Close the two open ends of an extruded aluminium cover; 4,000 pieces a year. Heights are from the back of the case, lengths from its end.

The cover starts 7.5 mm in. Inside it is 237 mm wide, with its ceiling at 89.5 mm and 6 mm corner radii. Above 84 mm it is cut back to 16 mm from the end. Outside it carries 26 ribs, 3.4 mm wide and 4 mm high at 9.8 mm pitch, with their tips at 96 mm; the cap should carry them round the corner.

Below the cap lies a foam gasket, 5 mm thick on a lip at 25 mm, from 1 to 7 mm in. It must be squeezed to about 3 mm. The joint to the cover has to stay tight from −5 to 55 °C and carry the gasket's push. The mould must open straight.

Ribs that turn a corner can't be extruded, so this is an ABS V0 moulding, drawn along the case. The ribs taper towards the outer end for draft.

The panel is 2.5 mm thick behind its ribs and ends at 28 mm, which leaves the gasket 3 mm. A thickened foot gives it 4 mm of the foam's width to press on. The corner is rounded to 8 mm and fills the cover's cut-back.

A U-shaped tongue, 2 mm thick and 20 mm long, reaches into the cover and is bonded with elastic sealant. ABS grows about 67 millionths per kelvin more than aluminium. Over 235 mm and 60 K that is 0.9 mm, or nearly 0.5 mm a side. The tongue has 1 mm of sealant at each side and 0.5 mm above, so the joint can stretch without tearing.

CAD program (CadQuery, mm):

```python
"""End cap. Ribbed end panel and round corner; x runs inward from the end of the case."""

import math

import cadquery as cq

WIDTH = 250
DEPTH = 96
RIM = 25
HOOD_BASE, WALL = 28, 2.5
RIB_H = 4
RIB_W = 3.4
RIB_PITCH = 9.8
RIBS = 26
FACE, SIDE = DEPTH - RIB_H, WIDTH / 2 - RIB_H  # floors of the grooves
CEILING, INNER = FACE - WALL, SIDE - WALL
LAND = 2
COVE = 6  # radius of the cover's inside corners
RIB_SPAN = (RIBS - 1) * RIB_PITCH + RIB_W
CAP_T, CORNER_L, CORNER_Z, CORNER_R = 7.5, 16, 84, 8
CORNER_FOOT = CORNER_Z + 0.2
TONGUE_L, TONGUE_T, BOND_GAP = 20, 2, 0.5  # the sealant's gap lets ABS grow against aluminium
GASKET_T = 5

root, foot = CAP_T - WALL, CORNER_FOOT
rib_places = cq.Workplane("XY").rarray(1, RIB_PITCH, 1, RIBS)

corner_plan = (
    cq.Workplane("XY")
    .polyline([(0, 1.6), (0, -1.6), (CORNER_L, -1.9), (CORNER_L, 1.9)])
    .close()
    .extrude(2 * DEPTH)
)
corner_rib = (
    cq.Workplane("XZ")
    .polyline([(0, foot + 0.2), (CAP_T, foot), (CORNER_L, foot + 0.5), (CORNER_L, DEPTH), (0, DEPTH - 0.3)])
    .close()
    .extrude(RIB_W, both=True)
    .edges(cq.selectors.NearestToPointSelector((0, 0, DEPTH)))
    .fillet(CORNER_R)
    .intersect(corner_plan)
    .edges()
    .filter(lambda e: abs(e.Center().y) > 1 and e.Center().z > foot + 1 and e.Center().x < CORNER_L - 1)
    .fillet(1.2)
)

panel_rib = (
    cq.Workplane("XY", origin=(0, 0, HOOD_BASE))
    .polyline([(1.5, RIB_W / 2), (1.5, -RIB_W / 2), (CAP_T, -1.9), (CAP_T, 1.9)])
    .close()
    .extrude(foot + 1 - HOOD_BASE)
    .edges("|Z")
    .edges("<X")
    .fillet(1.2)
)
cap = (
    cq.Workplane("XY", origin=(root + WALL / 2, 0, HOOD_BASE))
    .box(WALL, RIB_SPAN - RIB_W, foot + 1 - HOOD_BASE, centered=(True, True, False))
    .union(rib_places.eachpoint(lambda loc: panel_rib.val().moved(loc)))
)
land = cq.Workplane("XY", origin=(root, 0, HOOD_BASE)).box(
    2 * LAND, RIB_SPAN - RIB_W, LAND, centered=(True, True, False)
)
draft = (
    cq.Workplane("XY", origin=(CAP_T, 0, HOOD_BASE - 10))
    .box(40, 2 * WIDTH, 10, centered=(True, True, False))
    .rotate((CAP_T, 0, HOOD_BASE), (CAP_T, 1, HOOD_BASE), 1)
)
cap = cap.union(land).cut(draft)

corner = (
    cq.Workplane("XZ")
    .polyline([
        (root, foot), (CAP_T, foot), (CAP_T, CEILING - 2),
        (CORNER_L, CEILING - 2), (CORNER_L, CEILING + 1), (root, CEILING + 0.8),
    ])
    .close()
    .extrude((RIB_SPAN - RIB_W) / 2, both=True)
    .edges(cq.selectors.NearestToPointSelector((root, 0, CEILING)))
    .fillet(3)
)
cap = cap.union(corner).union(rib_places.eachpoint(lambda loc: corner_rib.val().moved(loc)))

# the inside widens by 1 degree a side
spread = 2 * CORNER_L * math.tan(math.radians(1))
inside = (
    cq.Workplane("YZ", origin=(CAP_T, 0, (CEILING - 1) / 2))
    .rect(2 * SIDE, CEILING - 1)
    .workplane(offset=CORNER_L)
    .rect(2 * SIDE + spread, CEILING - 1 + spread)
    .loft(ruled=True)
)
cap = cap.cut(inside)

# bonded into the hood with sealant
wide, high = 2 * (INNER - 2 * BOND_GAP), CEILING - BOND_GAP - RIM - GASKET_T
tongue = (
    cq.Sketch()
    .push([(0, RIM + GASKET_T + high / 2)])
    .rect(wide, high)
    .reset()
    .push([(0, RIM + GASKET_T + (high - TONGUE_T) / 2)])
    .rect(wide - 2 * TONGUE_T, high - TONGUE_T, mode="s")
    .reset()
    .vertices("not <Y")
    .fillet(COVE - 1)
    .reset()
)
cap = cap.union(
    cq.Workplane("YZ", origin=(CAP_T, 0, 0)).placeSketch(tongue).extrude(TONGUE_L, taper=0.6)
)

result = cap
```
